Carries a robot's tilting head between two cheeks, with the gear trains that drive it. Datum: tilt axis on the forearm's axis; x toward the robot, y across, z up.
- Root: Ø192 output, face x 890, twelve M10 and an 8 mm dowel on Ø152; moment up to 6.3 kN m.
- Head: Ø206, y ±105, swings ±125°.
- Tilt reducer: Ø160 spigot, flange seat y 132, sixteen M8 on Ø174; Ø192 lid to y 175.
- Bearing carriers, x 0 and 290: Ø80, flange Ø112 × 7 flush at y −125, four M5 on Ø96; locking compound seals the threads, for those at x 0 come out beside the head.
- Idler pins: Ø24 at x 72.5, 145, 217.5, driven in, which closes their through holes.
- Bevel bracket, x 290: Ø164 spigot, seat y 177, six M6 on Ø184.
- Gears up to Ø150 on the carriers' and pins' axes, under a gasketed cover at y −142.
- Ø38 shaft along x; its Ø50 × 7 seal opens at x 392.
- Grease inside, coolant outside; mass hangs on the whole arm.

Mass decides the material: everything here hangs at the far end of the arm, so I take aluminium A356. Cheeks, gear rooms and hollow neck come from one sand casting with cores; bolted cheeks would add joints between bores that must stay in line.

Strength is no trouble. At the root the neck is about Ø232 outside and Ø208 inside, and 6.3 kN m gives some 15 MPa there. The walls are set by stiffness and casting.

The near cheek is a trough of 87 mm radius, 12 mm clear of the largest gears. Its 20 mm rim carries the gasket and eighteen M6 cover screws along its middle. The far cheek takes the reducer and the bracket from outside, so both go in without splitting the fork. A 14 mm wall across the neck holds the shaft's seal and keeps the bevels' grease in its room. The root's M10 threads are 21 mm deep, because they are in aluminium.

The model, in FreeCAD:

```python
"""Wrist fork."""

import math
import FreeCAD as App
import Part
from FreeCAD import Vector

FOREARM_LENGTH = 1660
STOCK = 3  # machining allowance on castings
X, Y, Z = Vector(1, 0, 0), Vector(0, 1, 0), Vector(0, 0, 1)


def register(diameter):
    """The bore of a casting into which a spigot of that size slides."""
    return diameter + round(0.06 + diameter / 3500, 2)


def on(point, axis, across=None):
    """A place whose z lies along axis, and whose x lies along across."""
    across = across or (Y if abs(axis.x) > 0.9 else X)
    return App.Placement(Vector(*point), App.Rotation(across, axis.cross(across), axis, "ZXY"))


def pos(x, y, z):
    return App.Placement(Vector(x, y, z), App.Rotation())


def up(z):
    return pos(0, 0, z)


def polar(radius, angle):
    return radius * math.cos(math.radians(angle)), radius * math.sin(math.radians(angle))


def circle_of(at, diameter, count, start=0):
    turns = [App.Placement(Vector(), App.Rotation(Z, start + k * 360 / count)) for k in range(count)]
    return [at * turn * pos(diameter / 2, 0, 0) for turn in turns]


def pattern(at, *spots):
    return [at * pos(x, y, 0) for x, y in spots]


FLIP = App.Placement(Vector(), App.Rotation(X, 180))


def outline(points):
    """A face through (x, y) corners, or (x, y, radius) where they are rounded."""
    corners = [Vector(p[0], p[1], 0) for p in points]
    count = len(corners)
    bends = []
    for k, corner in enumerate(corners):
        if len(points[k]) == 2:
            bends.append((corner,))
            continue
        radius = points[k][2]
        before = (corners[k - 1] - corner).normalize()
        after = (corners[(k + 1) % count] - corner).normalize()
        half = before.getAngle(after) / 2
        inward = (before + after).normalize()
        reach = radius / math.tan(half)
        bends.append((corner + before * reach, corner + inward * (radius / math.sin(half) - radius), corner + after * reach))
    edges = []
    for k, bend in enumerate(bends):
        if len(bend) == 3:
            edges.append(Part.Arc(*bend).toShape())
        edges.append(Part.makeLine(bend[-1], bends[(k + 1) % count][0]))
    return Part.Face(Part.Wire(edges))


def oval(start, end, radius):
    a, b = Vector(*start, 0), Vector(*end, 0)
    along = (b - a).normalize() * radius
    out = along.cross(Z)
    return Part.Face(Part.Wire([
        Part.makeLine(a + out, b + out),
        Part.Arc(b + out, b + along, b - out).toShape(),
        Part.makeLine(b - out, a - out),
        Part.Arc(a - out, a - along, a + out).toShape(),
    ]))


def loop(points):
    """A smooth closed line through points in space."""
    curve = Part.BSplineCurve()
    curve.interpolate(Points=[Vector(*p) for p in points], PeriodicFlag=True, Parameters=[float(k) for k in range(len(points) + 1)])
    return Part.Wire([curve.toShape()])


def side(sketch, y):
    """The sketch on the plane at y, where its coordinates are x and z."""
    return sketch.rotated(Vector(), X, 90).translated(Y * y)


def plate_y(sketch, start, end):
    return side(sketch, start).extrude(Y * (end - start))


def plate_z(sketch, start, end):
    return sketch.translated(Z * start).extrude(Z * (end - start))


def spin(points, *places):
    """Revolves the (r, z) outline about z at each place."""
    solid = side(outline(points), 0).revolve(Vector(), Z, 360)
    return [solid.transformed(at.toMatrix()) for at in places]


def rod(diameter, start, end, *places):
    return spin([(0, start), (diameter / 2, start), (diameter / 2, end), (0, end)], *places)


def boss(diameter, height, *places, root=12):
    """A drafted cast boss whose top lies at each place."""
    return spin([(0, 0), (diameter / 2, 0, 2), (diameter / 2 + 0.15 * (height + root), -height - root), (0, -height - root)], *places)


def bore(at, face, lands, lead_in=0):
    """A machined face of a casting, with a stepped bore of (diameter, depth) lands under it.
    lead_in is the land that has a chamfer."""
    points, top = [(0, STOCK + 1)], STOCK + 1
    if face:
        points += [(face / 2, top), (face / 2, 0)]
        top = 0
    for k, (d, depth) in enumerate(lands):
        if k == lead_in and top <= 0:
            points += [(d / 2 + 1, top), (d / 2, top - 1)]
        else:
            points.append((d / 2, top))
        top = -depth
        points.append((d / 2, top))
    return spin([*points, (0, top)], at)


PITCH = {3: 0.5, 4: 0.7, 5: 0.8, 6: 1, 8: 1.25, 10: 1.5, 12: 1.75, 16: 2}
POINT = 0.3


def holes(places, d, depth, tap=0, thread=0, countersink=0):
    """Like holes; z points out of the work at each place."""
    lands = [(tap, thread)] * bool(tap) + [(d, depth)]
    points, top = [(0, 0.5)], 0.5
    if countersink:
        points += [(countersink / 2, top), (countersink / 2, 0)]
        top = (lands[0][0] - countersink) / 2
    for diameter, bottom in lands:
        points += [(diameter / 2, top), (diameter / 2, -bottom)]
        top = -bottom
    return spin([*points, (0, top - POINT * d)], *places)


def tapped(places, size, thread, pitch=0, depth=0, countersink=0):
    pitch = pitch or PITCH[size]
    return holes(places, round(size - pitch + 0.01, 1), depth or thread + 3 * pitch, size, thread, countersink)


def plug_holes(places, wall):
    return tapped(places, 10, 13, pitch=1, depth=wall, countersink=12)


def zero_holes(*places, depth=7):
    """A joint has one on each link. At its zero they lie side by side, a gauge with two pins drops into both, and the encoder is set there"""
    return holes(places, 6, depth)


J4_OUTPUT_D, J4_OUTPUT_BOLTS = 192, (152, 12)  # circle, count
J5_CASE_D, J5_CASE_BOLTS, J5_FLANGE_FRONT = 160, (174, 16), 56
OUTPUT_DOWEL = 8, 18  # stands half out of each output, and clocks the link on it


def behind(places, depth):
    """The same places, that much further back and facing the other way."""
    return [at * up(-depth) * FLIP for at in places]


ELBOW_FRONT = -302
EXTENSION_LENGTH = 462
J4_REGISTER = 4  # how deep the output sits in the fork
J4_OUTPUT = EXTENSION_LENGTH + 2 + J4_REGISTER
FORK_HALF, FORK_NEAR, FORK_FAR, FORK_GAP = 107, -142, 175, 108
FORK_END = FOREARM_LENGTH + ELBOW_FRONT - J4_OUTPUT + J4_REGISTER
SIDE_MODULE, SIDE_TEETH, FAST_TEETH = 2.5, 58, 29  # the J6 train turns three times as fast as that of J5, so it has five small gears
IDLER_X = SIDE_MODULE * SIDE_TEETH
CROSS_X = 2 * IDLER_X
IDLER_PLACES = [k * SIDE_MODULE * FAST_TEETH for k in (1, 2, 3)]
GEAR_FLOOR = -125
GEAR_ROOM = 87
FLOOR_MILLED = 58
NECK_WALL, MIDDLE_SEAL = (378, 392), (38, 50, 7)  # shuts the bevels' room off from the neck
NECK_FROM, NECK_STEP, NECK_RADIUS, TUBE_RADIUS = 270, 36, 104, 116
FORK_NECK = [(-128, 170, 6), (-128, 170, 6), (-126, 165, 5.2), (-118, 143, 3.6), (-109, 116, 2.5), (-105, 106, 2.1)]  # y from, y to, squareness
FORK_WINDOW = [(-130, -FORK_GAP), (150, -FORK_GAP, 60), (196, -75, 25), (196, 52, 25), (95, 140, 120), (-130, 140)]
FORK_FLANGE, CAGE_D, LID_D = 134, 164, 192
CARRIER_D, CARRIER_FLANGE, CARRIER_BOLTS = 80, (112, 7), (96, 4, 5)
COVER_CIRCLE = 97
COVER_SCREWS = [(x + dx, dz) for x, s in ((0, -1), (CROSS_X, 1)) for dx, dz in (polar(s * COVER_CIRCLE, a) for a in (-54, -18, 18, 54))] + [(k * CROSS_X / 4, s * COVER_CIRCLE) for k in range(5) for s in (-1, 1)]
J5_REDUCER = on((0, 76, 0), -Y)
CAGE_BOLTS = 184, 6, 6


def cross_axis(x, y=0):
    """A place on one of the wrist's cross axes, with z toward the cover."""
    return on((x, y, 0), -Y)


# place, face, lands, lead-in
FORK_SEATS = {
    "J5 carrier": (cross_axis(0, GEAR_FLOOR), 0, [(CARRIER_FLANGE[0] + 1, CARRIER_FLANGE[1]), (register(CARRIER_D), 18)], 1),
    "cross carrier": (cross_axis(CROSS_X, GEAR_FLOOR), 0, [(CARRIER_FLANGE[0] + 1, CARRIER_FLANGE[1]), (register(CARRIER_D), 26)], 1),
    "J5 reducer": (on((0, FORK_FAR, 0), Y), 0, [(LID_D + 1, 43), (register(J5_CASE_D), 68)], 1),
    "cage": (on((CROSS_X, FORK_FAR + 2, 0), Y), 212, [(CAGE_D, 30)]),
    "J4 reducer": (on((FORK_END, 0, 0), X, Z), 2 * FORK_FLANGE + 4, [(register(J4_OUTPUT_D), J4_REGISTER)]),
}
J4_FACE = FORK_SEATS["J4 reducer"][0] * up(-J4_REGISTER)
SEAL_PLACE, SEAL_D, SEAL_DEPTH = on((NECK_WALL[1], 0, 0), X, Z), MIDDLE_SEAL[1], MIDDLE_SEAL[2] + 1  # drilled down the neck
IDLER_HOLES = holes([cross_axis(x, GEAR_FLOOR) for x in IDLER_PLACES], 24, 28)
FORK_PLUGS = plug_holes([on((CROSS_X, 40, FORK_HALF), Z), on((CROSS_X - 30, -40, FORK_HALF), Z)], 34)
SIDE_PLUGS = plug_holes([on((x, -133.5, FORK_HALF), Z) for x in (36, CROSS_X - 36)], 24)  # inlet and outlet of the room under the cover
CARRIER_THREADS = tapped([p for x in (0, CROSS_X) for p in circle_of(cross_axis(x, GEAR_FLOOR + CARRIER_FLANGE[1]), *CARRIER_BOLTS[:2], 45)], CARRIER_BOLTS[2], 12, depth=15)
FORK_HOLES = (
    CARRIER_THREADS, IDLER_HOLES, FORK_PLUGS, SIDE_PLUGS,
    holes([J4_FACE * pos(J4_OUTPUT_BOLTS[0] / 2, 0, 0)], OUTPUT_DOWEL[0], OUTPUT_DOWEL[1] / 2 + 2),
    zero_holes(on((FORK_END - 7.5, 0, FORK_FLANGE), Z), on((0, FORK_GAP + 12, 100.6), Z)),
    tapped(pattern(cross_axis(0, FORK_NEAR), *COVER_SCREWS), 6, 13),
    tapped(behind(circle_of(J5_REDUCER, *J5_CASE_BOLTS, 180 / J5_CASE_BOLTS[1]), J5_FLANGE_FRONT), 8, 18, depth=20.7),
    tapped(circle_of(FORK_SEATS["cage"][0], *CAGE_BOLTS[:2]), CAGE_BOLTS[2], 13),
    tapped(circle_of(J4_FACE, *J4_OUTPUT_BOLTS, 180 / J4_OUTPUT_BOLTS[1]), 10, 21),
    tapped([on((x, y, z), -Z) for x, z in ((300, -132), (730, -126)) for y in (-17, 17)], 8, 12),
    tapped([on((718, y, 126), Z) for y in (-17, 17)], 8, 12),
)


def neck_section(x, y0, y1, half, squareness):
    """A smooth outline across x, between an ellipse (2) and a rectangle."""
    points = []
    for k in range(32):
        c, s = polar(1, k * 360 / 32)
        reach = (abs(c) ** squareness + abs(s) ** squareness) ** (-1 / squareness)
        points.append((x, (y0 + y1) / 2 + (y1 - y0) / 2 * c * reach, half * s * reach))
    return loop(points)


def neck_sections():
    """From the fork's square root into the tube, which widens toward its flange."""
    count = (FORK_END - NECK_FROM) // NECK_STEP + 1
    radii = [NECK_RADIUS + (TUBE_RADIUS - NECK_RADIUS) * k / (count - len(FORK_NECK) - 1) for k in range(count - len(FORK_NECK))]
    rows = [(y0, y1, NECK_RADIUS, n) for y0, y1, n in FORK_NECK] + [(-r, r, r, 2) for r in radii]
    return [neck_section(NECK_FROM + k * NECK_STEP, *row) for k, row in enumerate(rows)]


axis = on((0, 0, 0), X)
fork = plate_y(oval((0, 0), (CROSS_X, 0), FORK_HALF), FORK_NEAR, FORK_FAR)
fork = fork.makeFillet(4, [e for e in fork.Edges if e.CenterOfMass.y > FORK_FAR - 1])
fork = fork.fuse(Part.makeLoft(neck_sections(), True, False, False, 8))
fork = fork.fuse(spin([(0, FORK_END - 26), (111, FORK_END - 26), (121, FORK_END - 15, 4), (FORK_FLANGE, FORK_END - 15, 2), (FORK_FLANGE, FORK_END + STOCK), (0, FORK_END + STOCK)], axis))
fork = fork.cut(plate_z(outline(FORK_WINDOW), -120, 120))
fork = fork.fuse(spin([(0, FORK_GAP), (100, FORK_GAP, 3), (102, 145), (0, 145)], on((0, 0, 0), Y)))
fork = fork.fuse(boss(30, 16, on((118, 104, -52), -Y), root=30))
fork = fork.fuse(rod(202, -10, STOCK, FORK_SEATS["cage"][0]))
# lugs for the user's cables
for x, bottom, top in ((300, -132, -100), (730, -126, -105), (718, 105, 126)):
    fork = fork.fuse(plate_z(oval((x, -17), (x, 17), 11), bottom, top))
fork = fork.removeSplitter()

# rooms
(front, back), hole, end = NECK_WALL, MIDDLE_SEAL[1] / 2 - STOCK, FORK_END - 36
neck = [(hole, front), (hole, back), (86, back, 10), (92, 440, 30), (104, end, 8), (35, end), (35, FORK_END + 10)]
rooms = [
    plate_y(oval((0, 0), (CROSS_X, 0), GEAR_ROOM), FORK_NEAR - 10, GEAR_FLOOR - STOCK),
    rod(CARRIER_D - 2 * STOCK, -26, STOCK + 1, FORK_SEATS["J5 carrier"][0], FORK_SEATS["cross carrier"][0]),
    spin([(0, FORK_GAP - 1), (76, FORK_GAP - 1), (77, 135), (93, 135, 3), (93.5, FORK_FAR + 1), (0, FORK_FAR + 1)], on((0, 0, 0), Y)),
    spin([(0, -100), (86, -100, 6), (86, 146), (CAGE_D / 2 - STOCK, 148), (CAGE_D / 2 - STOCK, 190), (0, 190)], on((CROSS_X, 0, 0), Y)),
    plate_z(outline([(260, 60), (212, 60, 6), (120, 140, 6), (120, 160, 6), (186, 160, 6), (196, 142, 6), (260, 142)]), -72, 72),
    spin([(0, CROSS_X), (80, CROSS_X), (80, front, 4), *neck, (0, FORK_END + 10)], axis),
]
for room in rooms:
    fork = fork.cut(room)

fork = fork.cut(plate_y(oval((0, 0), (CROSS_X, 0), FLOOR_MILLED), FORK_NEAR, GEAR_FLOOR))
for seat in FORK_SEATS.values():
    fork = fork.cut(bore(*seat))
for drilled in FORK_HOLES:
    fork = fork.cut(drilled)
fork = fork.cut(spin([(0, 1), (SEAL_D / 2, 1), (SEAL_D / 2, -SEAL_DEPTH), (0, -SEAL_DEPTH - POINT * SEAL_D)], SEAL_PLACE))

result = fork.removeSplitter()
Part.show(result)
```
